Pulled 2 mm forward, this part frees an optical transceiver from its cage: it lifts a spring flap at each side over a housing shoulder at x 38.4 that stands to y ±8.85, then draws the module out with 30 N. Measured back from the module's front, out from its centreline and up from the nose's underside, the side recesses run from y 8.65 to 9.175, and in to 7.8 behind x 29, with grooves to z 2.15 and 9.35 from x 33.9 to 38.4. Behind the cover's front they stand from z 2.6 to 8.45, and to 8.9 behind x 18.9; through the shoulder only a slot goes on, from z 4.25 to 7.25 and in to y 7.8, as far as x 41.35. The housing's stop walls stand at x 12.5, the cover's front at x 6.3 sets the rest position with open space over the nose ahead of it, and two springs push rearward from x 9.0 at y ±7.9, z 7.55 with 1.2 to 3.5 N each. A soft moulded tab, within y 7.3 to 9.175, takes hold ahead of x -1.4; 100,000 are made a year.

Recesses only 0.5 deep call for sheet metal. Half-hard stainless 304, 0.4 thick, is stamped and bent in a progressive die, with every bend radius equal to the thickness.

A bridge over the nose joins the two arms, so both flaps lift together, and its rear edge rests on the cover. Each arm dips 0.9 for the flap, then climbs a 23 degree ramp. After 2 mm the crest stands at y 9.15, 0.3 above the shoulder. The tip turns in, so it can't catch on the cage.

Wings 0.5 high run in the grooves and hold the arms in. Two lugs per arm start at x 14.5 and reach the stop walls after exactly 2 mm. Beside them the arm narrows to 3.1 x 0.4, and across two ear holes to 2.4 x 0.4, where 15 N gives 16 MPa. A further lug takes each spring.

The front ears step in 0.7 to leave plastic on both faces, and four 1.2 holes in each key the tab.

The model, in FreeCAD:

```python
"""Latch slider."""

import FreeCAD as App
import Part
from FreeCAD import Vector

WIDTH = 18.35
HEIGHT = 8.5
NOSE_HEIGHT = 11.4
SINK_Z = 1.5  # heat-sink face
MID_Z = SINK_Z + HEIGHT / 2
SHEET = 0.4
BEND_R = 0.4
ARM_Y = 8.95  # middle of the strip
ARM_LOW, ARM_HIGH, ARM_STEP_X = MID_Z - 3, MID_Z + 3, 21
BRIDGE_LENGTH = 6.3
DIP, DIP_X, RAMP_X, RAMP_HALF = 0.9, (31, 35.5), (38.1, 40.3), 1.3  # a ramp of 23 degrees
CREST, ARM_END, TIP_IN = 0.05, 41, 0.25  # the bend takes the crest back to the arm's face; past it the tip turns in
WING_X, WING = (36, 37.8), 0.5  # wings run in grooves of shell and cover, and hold the arm in
LUG_X, LUG_Y, LUG_LOW, LUG_HIGH, RELIEF, RELIEF_DEPTH = (14.5, 18), 7.7, 3.2, 8.3, 0.6, 1.0
SEAT_X, SEAT_Y, SEAT_LOW, NOTCH_X = 9.2, 7.25, 7.4, 11.2  # the lug that the spring pushes
JOGGLE, JOGGLE_X = 0.7, -0.35
EAR_X, EAR_Z, EAR_HOLE_D = -6.8, (5.2, 10), 1.2
EAR_HOLES = [(x, z) for x in (-5.4, -3.1) for z in (6.4, 8.8)]  # they key the tab
ARM_PATH = [(EAR_X, ARM_Y - JOGGLE), (JOGGLE_X - JOGGLE, ARM_Y - JOGGLE), (JOGGLE_X, ARM_Y), (DIP_X[0], ARM_Y),
            (DIP_X[1], ARM_Y - DIP), (RAMP_X[0], ARM_Y - DIP), (RAMP_X[1], ARM_Y + CREST), (ARM_END, ARM_Y + CREST - TIP_IN)]


def strip(normal, points, thickness, radius):
    """The edge view of strip that is bent along these middle points."""
    ways = [(b - a).normalize() for a, b in zip(points, points[1:])]
    bend = radius + thickness / 2
    # Middle line as (point, direction): each bend has its start, its middle and its end
    middle = [(points[0], ways[0])]
    for corner, u, v in zip(points[1:], ways, ways[1:]):
        reach = bend * (v - u).Length / (u + v).Length
        inset = bend * (2 / (u + v).Length - 1)
        middle += [(corner - u * reach, u),
                   (corner + (v - u).normalize() * inset, (u + v).normalize()),
                   (corner + v * reach, v)]
    middle.append((points[-1], ways[-1]))

    left, right = [[p + normal.cross(w) * s for p, w in middle] for s in (thickness / 2, -thickness / 2)]
    right.reverse()
    edges = []
    for side, following in ((left, right), (right, left)):
        for i in range(1, len(side) - 1, 3):
            edges.append(Part.LineSegment(side[i - 1], side[i]).toShape())
            edges.append(Part.Arc(side[i], side[i + 1], side[i + 2]).toShape())
        edges.append(Part.LineSegment(side[-2], side[-1]).toShape())
        edges.append(Part.LineSegment(side[-1], following[0]).toShape())
    return Part.Face(Part.Wire(edges))


def arm_outline():
    """An arm seen from the side (x, z), before its lugs are bent in: from the ear round the tip to the bridge."""
    low, high = LUG_LOW + RELIEF_DEPTH, LUG_HIGH - RELIEF_DEPTH
    a, b, (wing, end) = LUG_X[0] - RELIEF, LUG_X[1] + RELIEF, WING_X
    seat = SEAT_X - BEND_R - SHEET / 2 - 0.2
    tip = [(wing, ARM_LOW), (wing, ARM_LOW - WING), (end, ARM_LOW - WING), (end, MID_Z - RAMP_HALF), (ARM_END, MID_Z - RAMP_HALF)]
    return [(EAR_X, EAR_Z[1]), (EAR_X, EAR_Z[0]), (0, EAR_Z[0]), (0, ARM_LOW), (a, ARM_LOW), (a, low), (b, low), (b, ARM_LOW),
            *tip, *[(x, 2 * MID_Z - z) for x, z in tip[::-1]], (ARM_STEP_X, ARM_HIGH), (ARM_STEP_X, LUG_HIGH),
            (b, LUG_HIGH), (b, high), (a, high), (a, LUG_HIGH), (NOTCH_X, LUG_HIGH), (NOTCH_X, SEAT_LOW - 0.5),
            (seat, SEAT_LOW - 0.5), (seat, LUG_HIGH), (BRIDGE_LENGTH, LUG_HIGH), (BRIDGE_LENGTH, EAR_Z[1])]


def make_latch_slider():
    top = NOSE_HEIGHT - SHEET / 2
    along_x, along_y, along_z = Vector(1, 0, 0), Vector(0, 1, 0), Vector(0, 0, 1)
    # Arm: joggled ear, dip for the cage's flap, and the ramp that lifts it
    outline = [Vector(x, 0, z) for x, z in arm_outline()]
    side = Part.Face(Part.makePolygon(outline + outline[:1])).extrude(along_y * WIDTH)
    corners = [e for e in side.Edges
               if abs(e.tangentAt(e.FirstParameter).y) > 0.5
               and (e.CenterOfMass.x < 0 or e.CenterOfMass.z < EAR_Z[1] - 1)]
    side = side.makeFillet(SHEET / 2, corners)
    for x, z in EAR_HOLES:
        side = side.cut(Part.makeCylinder(EAR_HOLE_D / 2, WIDTH, Vector(x, 0, z), along_y))
    arm = strip(along_z, [Vector(x, y, 0) for x, y in ARM_PATH], SHEET, BEND_R)
    part = arm.extrude(along_z * NOSE_HEIGHT).common(side)
    # Stop lugs, spring lug and half the bridge
    for z, root in ((LUG_LOW + SHEET / 2, LUG_LOW + RELIEF_DEPTH), (LUG_HIGH - SHEET / 2, LUG_HIGH - RELIEF_DEPTH)):
        lug = strip(along_x, [Vector(LUG_X[0], ARM_Y, root), Vector(LUG_X[0], ARM_Y, z), Vector(LUG_X[0], LUG_Y, z)],
                    SHEET, BEND_R)
        part = part.fuse(lug.extrude(along_x * (LUG_X[1] - LUG_X[0])))
    seat = strip(along_z, [Vector(SEAT_X - 1, ARM_Y, SEAT_LOW), Vector(SEAT_X, ARM_Y, SEAT_LOW),
                           Vector(SEAT_X, SEAT_Y, SEAT_LOW)], SHEET, BEND_R)
    part = part.fuse(seat.extrude(along_z * (LUG_HIGH - SEAT_LOW)))
    bridge = strip(along_x, [Vector(0, ARM_Y, EAR_Z[1]), Vector(0, ARM_Y, top), Vector(0, 0, top)], SHEET, BEND_R)
    part = part.fuse(bridge.extrude(along_x * BRIDGE_LENGTH)).removeSplitter()
    return part.fuse(part.mirror(Vector(0, 0, 0), along_y)).removeSplitter()


result = make_latch_slider()
Part.show(result)
```
